Needed: the output shaft of a small slew gearbox, 50,000 a year. Plastic hubs sit on it, and their bores will follow your diameters. Heights in mm from the underside of the lowest hub.
- Pinion: 0 to 6.3, fitted last, from below. It takes a side load of 16 N at height 2.5.
- Lower bearing, in the case: 6.7 to 20.5.
- Clutch dog: 23.6 to 29.6. A loose gear and a spring follow it.
- Spring collar: 32.8 to 37.6. The spring pushes dog and collar apart with up to 14 N.
- Upper bearing: 37.9 to 43.
- A neighbouring wheel of 7.05 radius turns 9.5 away from the axis, between heights 21 and 23.2.
- Torque: 0.07 N m between dog and pinion, both ways; 57 rpm at most, greased.
- Assemblers press the hubs on without measuring.

Hubs that are placed without measuring need shoulders, so the shaft steps down both ways from a flange. The flange, 4.3 mm across, lies between 20.6 and 23.6 mm. The dog stops on its top, and its underside rests on the lower bearing. The neighbouring wheel leaves a radius of 2.45 mm there, so the flange clears it by 0.3 mm.

On either side the shaft is 3 mm thick, for the dog and the lower bearing. Both ends are 2 mm: the pinion stops on the step at 6.3 mm and the collar on the one at 32.8 mm. The weakest place is the lower step. There the pinion's load bends it with 16 × 3.8 = 61 N mm, or 77 MPa, and the torque adds 45 MPa of shear. Soft steel takes both.

The steps are short and round, so I have the shaft cold-headed from wire. At this volume that is quicker than turning and makes hardly any chips. Knurls under the three hubs carry the torque.

The part in OpenSCAD (millimetres):

```openscad
// Slew shaft.

$fn = 96;

THIN = 1.6;  // the clutch dog's disc, from the flange up to DOG_TOP
SHAFT_D = 2;
SKIRT_LOW = 48.5;
GEAR_SEAT = 69.5;
DOG_TOP = 74.2;
COLLAR_LOW = 84.4;
COLLAR_SPIGOT = 2.6;
SLEW_PINION_LOW = SKIRT_LOW + 0.5;
SLEW_PINION_L = 6.3;
SLEW_SHAFT_L = 43;
SLEW_JOURNAL_D = 3;
SLEW_FLANGE_D = 4.3;
GEAR_REST = GEAR_SEAT + 0.1;

// Seat of the pinion, journal, flange under the dog, seat of the dog, and the tip with the seat of the collar.
slew_shaft_steps = [
    [SHAFT_D, SLEW_PINION_L],
    [SLEW_JOURNAL_D, GEAR_REST - SLEW_PINION_LOW],
    [SLEW_FLANGE_D, DOG_TOP - THIN - SLEW_PINION_LOW],
    [SLEW_JOURNAL_D, COLLAR_LOW - COLLAR_SPIGOT - SLEW_PINION_LOW],
    [SHAFT_D, SLEW_SHAFT_L],
];

// The section (radius, z) of a shaft from z = 0, with chamfered ends. steps: diameter, and the z where it ends.
module stepped(steps) {
    n = len(steps);
    side = [
        for (i = [0 : n - 1], end = [0, 1])
            [steps[i][0] / 2, end == 1 ? steps[i][1] : i == 0 ? 0 : steps[i - 1][1]]
    ];
    first = side[0][0];
    last = side[2 * n - 1][0];
    length = side[2 * n - 1][1];
    polygon(concat(
        [[0, 0], [0.8 * first, 0], [first, 0.2 * first]],
        [for (i = [1 : 2 * n - 2]) side[i]],
        [[last, length - 0.2 * last], [0.8 * last, length], [0, length]]
    ));
}

// Knurled under the pinion, the dog and the collar; each of them stops on a shoulder.
module slew_shaft() {
    rotate_extrude() stepped(slew_shaft_steps);
}

slew_shaft();
```
